Our crawler's cleaning rollers are PVC pipes, 75 mm outside with 2.2 mm wall. Design one end piece that serves both ends of a pipe, 1,600 a year.

Datum: the pipe's end face and axis.

- Wheel end: a moulded acetal wheel drives the roller with 3.7 N m, or 9.8 N m at peak. Four round tubes on a 21.5 mm radius, 9.2 mm across near their tips, reach to 1.5 mm outside the datum. Screws of 4.2 mm come through them and run 11 mm past the datum into the pipe. The tubes' spacing may differ from your piece by 0.22 mm across the circle.
- Inner end: a flanged bush, 12 mm outside and 9 mm long, runs on a 10 mm axle. At the wheel end that axle passes through freely.

Foam inside the pipe begins 24 mm in. The roller works flooded in sea water and must drain.

Moulding it in PVC lets it be glued to the pipe with solvent cement. A 70.5 mm plug enters the pipe by 12 mm, and a 3 mm flange covers the pipe's end. The plug would suit the nominal bore of 70.6 mm, but 2.2 mm is the least wall of extruded pipe: with 0.5 mm more, the bore is 75 - 2 x 2.7 = 69.6 mm, 0.9 mm too small for the plug. So the pipe's designer is asked to have both ends bored to 70.7 mm, 13 mm deep. That leaves 2.15 mm of wall and gives the plug 0.2 mm of room, which a gap-filling solvent cement takes up.

Round sockets would fight the difference in spacing. Instead, four radial slots, 10 x 9.5 mm and 1.5 mm deep, take the wheel's tubes. Each tube has 0.4 mm along the radius, where 0.11 mm is needed, and 0.15 mm across. Two slots fix each direction, so together they centre the roller. At peak torque each flank takes 9,800 / (4 x 21.5) = 114 N.

Behind the slots, 8.5 mm bosses hold the screws. The central hub is 10 mm long with an 11.97 mm reamed seat: it grips the bush at one end and clears the axle by about 1 mm at the other. Ribs tie the hub to the plug's wall, and four 5 mm holes let water in and out.

The model, in CadQuery:

```python
"""Roller adapter. Plugs each end of a roller tube."""

import math
import cadquery as cq

WALL, RIB, DRAFT, FINE_DRAFT = 3, 2, 1, 0.6  # moulded pieces
PILOT_42 = 3.4
BOSS_D = 8.5
BUSH_SEAT_D = 11.97  # for a flanged bush 10 x 12
DISC_SCREW_R = 21.5
KEY_SLOT = (10, 9.5)  # in the roller's adapter, for the drafted ends of the wheel's tubes: along the radius, across it
TUBE_D = 75
TUBE_WALL = 2.2
ADAPTER_HUB = 7


def lean(height, angle=DRAFT):
    return abs(height) * math.tan(math.radians(angle))


def post(d, height, z=0, angle=FINE_DRAFT):
    """A drafted boss or core pin, d across at its root; a negative height hangs down."""
    root, tip = d / 2, d / 2 - lean(height, angle)
    direction = cq.Vector(0, 0, 1 if height > 0 else -1)
    return cq.Workplane(obj=cq.Solid.makeCone(root, tip, abs(height), cq.Vector(0, 0, z), direction))


def rib(length, height, thick=RIB):
    """A drafted rib along X; a negative height hangs down."""
    return cq.Workplane("XY").rect(length, thick).extrude(height, taper=FINE_DRAFT)


plug = TUBE_D - 2 * TUBE_WALL - 0.1  # needs the pipe's ends bored to 70.7, as its wall may be thicker than 2.2
screws = cq.Workplane("XY").polarArray(DISC_SCREW_R, 0, 360, 4)

part = (
    cq.Workplane("XY")
    .circle(TUBE_D / 2)
    .extrude(WALL)
    .union(post(plug, -12))
    .faces("<Z")
    .edges()
    .chamfer(0.8)
    .cut(post(plug - 5, 12, z=-12))
    .union(post(17, -ADAPTER_HUB))
)
ribs = cq.Workplane("XY").polarArray(20, 45, 360, 4).eachpoint(rib(27, -6).val())
part = part.union(ribs)
part = part.union(screws.eachpoint(post(BOSS_D, -14).val()))
part = part.union(screws.eachpoint(post(13, -1.5).val()))

# radial slots centre the wheel and take its torque, however the two mouldings shrink
slots = (
    cq.Workplane("XY", origin=(0, 0, WALL))
    .polarArray(DISC_SCREW_R, 0, 360, 4)
    .slot2D(*KEY_SLOT)
    .extrude(-1.5)
)
part = part.cut(slots)
part = part.cut(screws.eachpoint(post(PILOT_42, -15.5, z=WALL).val()))
part = part.cut(cq.Workplane("XY").circle(BUSH_SEAT_D / 2).extrude(ADAPTER_HUB, both=True))

# the roller floods and drains here
drains = cq.Workplane("XY").polarArray(27, 22.5, 360, 4).circle(2.5).extrude(5, both=True)
part = part.cut(drains)

result = part
```
